The middle of a car's drive shaft joins two splined steel ends that are already hardened. Yearly need: 200,000.

- The ends' weld faces are 328 mm apart and 38 mm across. Each has a spigot 29.98 mm in diameter and 5 mm long, with a 0.5 mm fillet at its root.
- The joint must be as strong as the tube, and true.
- Torque 1,200 N m either way; no break below 2,200 N m.
- The whole shaft, 623 mm between its pivots, should not resonate in bending below 180 Hz.
- At most 1.5 kg.
- Stones, water and salt.

A solid 38 mm bar of this length weighs 2.9 kg, nearly twice the limit, and the 29 mm core is 58% of that weight but only a third of the stiffness. A tube with a 29 mm bore weighs 1.2 kg. Over the full 623 mm its section would resonate at about 248 Hz, which leaves something for slimmer ends.

The bore is a little under the spigot's size, so a fresh cut at each end makes a true 30 mm socket. It is 6 mm deep, so the spigot never bottoms, and a 0.5 mm bevel clears the fillet at its root. The wall there is 4 mm and sees 182 MPa in shear at 1,200 N m, 334 MPa at 2,200.

That needs no hardening, so I use cold-drawn 23MnB4, whose low carbon suits the weld. It is sawn, faced and bored, butt welded through the whole wall, and painted together with its ends.

The model, in CadQuery:

```python
"""Tube."""

import cadquery as cq

TUBE_D, TUBE_L, WELD_BEVEL = 38, 328, 0.5
TUBE_BORE = 29
SPIGOT_D = 30
SOCKET_L = 6


def tube_socket():
    """The bored seat for a spigot, from the tube's face inward."""
    r, face = SPIGOT_D / 2, TUBE_L / 2
    return [(r + WELD_BEVEL, face), (r, face - WELD_BEVEL), (r, face - SOCKET_L), (TUBE_BORE / 2 - 0.5, face - SOCKET_L - 2)]


socket = (
    cq.Workplane("XZ")
    .polyline([(0, TUBE_L / 2), *tube_socket()])
    .close()
    .revolve(360, (0, 0), (0, 1))
)

tube = (
    cq.Workplane("XY")
    .circle(TUBE_D / 2)
    .circle(TUBE_BORE / 2)
    .extrude(TUBE_L / 2, both=True)
    .cut(socket)
    .cut(socket.mirror("XY"))
)

result = tube
```
